A robot shows its state with blue and red lamps behind a long window in its curved cover. This part fills the window and should glow evenly, without bright dots.

Datum: the window's centre on the cover's outer face. The window is 115 × 18 mm with round ends, cut straight through along its central direction. The wall is 3 mm ABS, and part of a cone: outside radius 159 mm at the datum, leaning in by 2° going up. The face of an 84 × 18 mm lamp board lies 23 mm behind the datum.

It must sit flush outside and can't be pushed in by a finger or pulled out. Spray and wiping with disinfectant are daily business. We use 400 a year.

Over 115 mm this wall falls back by nearly 11 mm, so a flat strip can't lie flush. I print the lens in resin, curved to the same cone. Left frosted, it scatters the light of the lamps, which stand nearly 19 mm behind its middle.

The front part is 114.6 × 17.6 mm, 0.2 mm smaller than the window all round, and ends flush with the cover. Its sides are straight, because the window is cut straight, so it slides in from behind.

A flange 1.5 mm thick and 3 mm wider than the window on every side lies behind the wall, with 0.1 mm left for glue. The glue holds it against a finger's push, and the flange stops it from being pulled out.

The part in build123d (millimetres):

```python
"""Lens. The origin lies on the cone's axis at floor level; z points up, and the lens faces -y. The window's centre on the cover's outer face is at (0, -158.9, 293.5)."""

import math
from build123d import *

WALL, DRAFT = 3, 2  # of all vacuum-formed covers
DECK_Z = 263
DECK_R = 160
DECK_TOP_Z = 325
LENS_Z = 293.5
LENS_L = 115
LENS_W = 18
LENS_LIP = 3


def slope(degrees):
    return math.tan(math.radians(degrees))


def section(points):
    """Half the section of a round piece from (radius, z) corners; a third number rounds that corner."""
    with BuildSketch(Plane.XZ) as half:
        with BuildLine():
            Polyline(*[p[:2] for p in points], close=True)
        make_face()
        for r, z, edge in (p for p in points if len(p) == 3):
            fillet(half.vertices().sort_by_distance((r, z, 0))[0], edge)
    return half.sketch


def lens_window(margin):
    """The prism of a lens, along -y from 20 within DECK_R outward."""
    with BuildPart() as prism:
        with BuildSketch(Plane.XZ.offset(DECK_R - 20)):
            with Locations((0, LENS_Z)):
                SlotOverall(LENS_L + 2 * margin, LENS_W + 2 * margin)
        extrude(amount=25)
    return prism.part


def cone_band(radius, hem_z, top_z, inner, outer):
    """A band between two cones that run parallel to a drafted wall."""
    top = radius - (top_z - hem_z) * slope(DRAFT)
    with BuildPart() as band:
        revolve(section([(radius + inner, hem_z), (radius + outer, hem_z), (top + outer, top_z), (top + inner, top_z)]), Axis.Z)
    return band.part


with BuildPart() as flange:
    add(lens_window(LENS_LIP))
    add(cone_band(DECK_R, DECK_Z, DECK_TOP_Z, -WALL - 1.6, -WALL - 0.1), mode=Mode.INTERSECT)
with BuildPart() as lens:
    add(lens_window(-0.2))
    add(cone_band(DECK_R, DECK_Z, DECK_TOP_Z, -WALL - 1, 0), mode=Mode.INTERSECT)
    add(flange.part)  # glued behind the wall

result = lens.part
```
